At the left front of a laboratory machine's base, one small panel closes the housing and carries mains inlet and switch. 150 a year. Measure in mm from the base's lower outside corner: x right, y back, z up.

The base tray is earthed 1.5 mm steel. Its side wall starts at y 1.5, with the outside at x 0; its rim's top is at z 89, from y 16 back. The removable front cover begins at x 46.5 and, behind the panel, at y 19.8. The panel continues the cover's profile: upright at y 0 to z 62.5, leaning back 25° to z 90.5, then level.

- Inlet, IEC C14: centre x 23, z 34; body 27.1 wide, 30.6 high; two M3 screws 36 apart, level with its centre.
- Switch, on the slope at x 23: body 18.9 x 12.7, catches 1.5 behind its bezel.

Plugging in pushes with 40 N. Surfaces are wiped with 70% ethanol.

The cover's profile sets the shape: a strip 46 mm wide with two bends, 0.5 mm short of the cover. It is 1.5 mm DC01 steel, laser-cut and folded. Uncoated, that thickness suits the switch's catches, and steel can be welded to the tray, which also earths the panel. Powder coating follows the welding. A coat of about 0.07 mm on each face makes the panel 1.64 mm thick, too much for catches 1.5 mm behind the bezel, so as drawn the switch doesn't latch. Masking the front wouldn't cure it: the bezel's rim would still sit on the coat, or bare steel would show beside it and rust. The back must be milled 0.3 mm deep and 1 mm wide along the cut-out's two short sides, where the catches grip, before folding; coated, that leaves 1.34 mm. The program doesn't have these recesses yet. The M3 threads are masked.

The level top runs back to y 19.5 and so laps the tray's rim by 3.5 mm.

The slope is 30.9 mm long. The switch's 19.2 x 13 mm cut-out sits at its middle and keeps 7 to 8 mm to each bend, so the bezel lies on flat metal.

The inlet's cut-out is 27.5 x 31 mm, 0.2 mm larger than the body on every side. Its two M3 threads are tapped straight into the sheet, which gives three turns. A press nut 6.3 mm across would leave only 1.1 mm to the cut-out. The 40 N push goes through the inlet's flange into the panel, so the threads only have to hold when the plug is pulled.

CAD program (OpenSCAD, mm):

```openscad
// Mains corner. The brief's datum, the base's lower outside corner, lies at [LEFT, FRONT, FLOOR]; the axes run the same way.

$fn = 96;

LEFT = -257;
FRONT = -258;
SHEET = 1.5;  // thickness and inside bend radius
BEND = 2 * SHEET;
FLOOR = 30;
BASE_TOP = 119;
COVER_TOP = BASE_TOP + SHEET;
BEVEL = 25;
BEVEL_Z = 92.5;
BEVEL_Y = FRONT + (COVER_TOP - BEVEL_Z) * tan(BEVEL);
CORNER_W = 46;
CORNER_Y = -238.5;
INLET_AT = [LEFT + CORNER_W / 2, FRONT, 64];
INLET_CUT = [27.5, 31];
INLET_PITCH = 36;
INLET_SCREWS = [for (k = [-1, 1]) [k * INLET_PITCH / 2, 0]];
ROCKER_CUT = [19.2, 13];
ROCKER_UP = 15.5;
eps = 0.01;

// Sheet that lies inside the outline, with bends of inside radius SHEET.
module folded(points) {
    difference() {
        offset(r = BEND) offset(delta = -BEND) polygon(points);
        offset(r = SHEET) offset(delta = -BEND) polygon(points);
    }
}

module corner_blank() {
    past = 10;  // the outline closes beyond the ends of the sheet
    translate([LEFT, 0, 0])
        rotate([90, 0, 90])
            linear_extrude(CORNER_W)
                intersection() {
                    folded([
                        [CORNER_Y + past, COVER_TOP],
                        [BEVEL_Y, COVER_TOP],
                        [FRONT, BEVEL_Z],
                        [FRONT, FLOOR - past],
                        [CORNER_Y + past, FLOOR - past]
                    ]);
                    translate([FRONT - 1, FLOOR])
                        square([CORNER_Y - FRONT + 1, COVER_TOP - FLOOR + 1]);
                }
}

module rocker() {
    translate([LEFT + CORNER_W / 2, FRONT, BEVEL_Z])
        rotate([90 - BEVEL, 0, 0])
            translate([0, ROCKER_UP, 0])
                cube([ROCKER_CUT[0], ROCKER_CUT[1], BEND + 2 * eps], center = true);
}

module inlet() {
    translate(INLET_AT)
        rotate([90, 0, 0])
            translate([0, 0, -SHEET - eps])
                linear_extrude(SHEET + 2 * eps) {
                    offset(r = 2) offset(delta = -2) square(INLET_CUT, center = true);
                    for (p = INLET_SCREWS)
                        translate(p) circle(r = 1.5);  // tapped M3
                }
}

difference() {
    corner_blank();
    rocker();
    inlet();
}
```
